Please design the cross member under the deck of a mobile robot. It spans the 497 mm between two side rails of 40 mm square steel tube, with its top level with theirs. Together they form one rigid frame.

The deck, a 10 mm plate with a thin skin, lies on top. Four M6 screws come down through it on the member's centre line, 52 and 156 mm either side of the middle, and reach 13.5 mm below the deck's underside. Nobody can get a spanner underneath once the deck is on. Electrical units stand below, their tops 111 mm under the deck.

An arm on the deck can press on the member with 1,100 N at mid-span, or pull up with 600 N. One per robot, 100 a year.

A 40 × 40 × 2 mm square tube in S235 matches the side rails in height and welds to them. It is sawn to 497 mm and drilled, so it needs no tooling.

Taken as simply supported, it sees 1,100 × 497 / 4 = 137 N m at mid-span. With a section modulus of about 3,500 mm³ that is 39 MPa, low for this steel.

A 2 mm wall is too thin for an M6 thread, and a loose nut inside could not be held. The four 9 mm holes therefore take blind rivet nuts, set from above. Each hole has a spot face 10 mm across and 0.6 mm deep, which sinks the nut's head flush so that the deck lies flat. The holes are in the top wall only.

The model, in FreeCAD:

```python
"""Middle rail."""

import FreeCAD as App
import Part
from FreeCAD import Vector

RIVET_NUTS = {4: (6, 4.5, 9.3), 5: (7, 5.5, 10.4), 6: (9, 6.5, 11.8)}  # reduced head: hole, thread length, length as set
RIVET_SEAT, SHEET = 0.6, 2  # a spot face, 1 wider than the hole, sinks the head flush in the sheet


def rivet_hole(at, normal, size):
    bore = RIVET_NUTS[size][0] / 2
    seat = Part.makeCylinder(bore + 0.5, RIVET_SEAT, at, -normal)
    return seat.fuse(Part.makeCylinder(bore, 2 * SHEET, at, -normal))


DECK_WIDTH = 580
PANEL = 1.5
TUBE = 40
CROSS_LENGTH = DECK_WIDTH - 2 * PANEL - 2 * TUBE
DECK_ROWS = [104 * (k - 2.5) for k in range(6)]


def rounded_bar(length, width, corner):
    bar = Part.makeBox(length, width, width, Vector(-length / 2, -width / 2, -width / 2))
    return bar.makeFillet(corner, [e for e in bar.Edges if e.BoundBox.XLength > length / 2])


TUBE_CORNER = 4  # the frame's tubes lie along x
MID_RAIL_HOLES = [(Vector(y, 0, TUBE / 2), Vector(0, 0, 1), 6) for y in DECK_ROWS[1:-1]]
length = CROSS_LENGTH
holes = MID_RAIL_HOLES

tube = rounded_bar(length, TUBE, TUBE_CORNER)
tube = tube.cut(rounded_bar(length, TUBE - 2 * SHEET, TUBE_CORNER - SHEET))
for at, normal, size in holes:
    tube = tube.cut(rivet_hole(at, normal, size))

result = tube
Part.show(result)
```
